We need a closure for the rear of a 40 mm air cylinder. Measure from the front face of the DIN 472 ring (42 x 1.75) that holds it in, with z pointing into the cylinder. The 42 mm seat ends in a shoulder at z = 1.3. From there the 40 mm bore begins with a lead-in 1 mm long, 41.2 mm across at its mouth. The rear air port opens into the bore's wall from z = 5 to 7.5. The ring's groove is 44.5 mm across, and whatever seals the closure has to pass it undamaged.

The closure's inner face is also the piston's end stop and must stand at z = 5.25. Air at 0.7 MPa pushes it against the ring with 880 N; a closing piston lands on it with up to 740 N. Temperature is -10 to 60 °C, and it must come out for service. Quantity: 10,000 a year.

A round plug with one step is a lathe part, so it is turned from 6061-T6 bar and clear anodised.

The body is 39.9 mm in diameter and 5.25 mm thick. As a plate held at its rim it sees 1.24 x 0.7 x 20² / 5.25² = 13 MPa. A flange of 41.8 x 1 mm sits between shoulder and ring with 0.3 mm of play, which keeps the cap from sliding into the bore.

The O-ring seals in the 40 mm bore, not in the wider seat. On its 37.7 mm groove a 1.5 mm cord stands 40.7 mm across, so it passes the 42 mm seat and the ring's groove without touching. In the bore it is squeezed by 23 per cent. The groove is 2.1 mm wide and starts 2.2 mm from the rear, which puts the cord past the lead-in. It ends at 4.3 mm, 0.7 mm short of the air port.

The flat rear face gives a tool nothing to grip. For service, take out the ring, hold the cylinder with its rear down over a padded bench, and let air at no more than 0.1 MPa into the rear port: it pushes the cap with 126 N until the O-ring leaves the bore, and the cap drops out. Never use full pressure, which would throw it out with up to 880 N.

The part in FreeCAD (millimetres):

```python
"""Cap."""

import FreeCAD as App
import Part
from FreeCAD import Vector

RECESS_D = 42
BORE = 40
CAP_D, CAP_H = BORE - 0.1, 5.25  # seals in the bore, so that its O-ring passes the ring's groove untouched
FLANGE_D = RECESS_D - 0.2
FLANGE_H = 1
O_RING_CORD = 1.5
CAP_GROOVE_D, CAP_GROOVE_Z, CAP_GROOVE_W = 37.7, 2.2, 2.1
TURNED_EDGE = 0.3

cap = Part.makeCylinder(CAP_D / 2, CAP_H)
cap = cap.fuse(Part.makeCylinder(FLANGE_D / 2, FLANGE_H)).removeSplitter()
rims = [
    e for e in cap.Edges
    if abs(e.CenterOfMass.z) < 1e-4 or abs(e.CenterOfMass.z - CAP_H) < 1e-4
]
cap = cap.makeChamfer(TURNED_EDGE, rims)

groove_base = Vector(0, 0, CAP_GROOVE_Z)
groove = Part.makeCylinder(CAP_GROOVE_D / 2 + O_RING_CORD, CAP_GROOVE_W, groove_base)
groove = groove.cut(Part.makeCylinder(CAP_GROOVE_D / 2, CAP_GROOVE_W, groove_base))
cap = cap.cut(groove)

result = cap
Part.show(result)
```
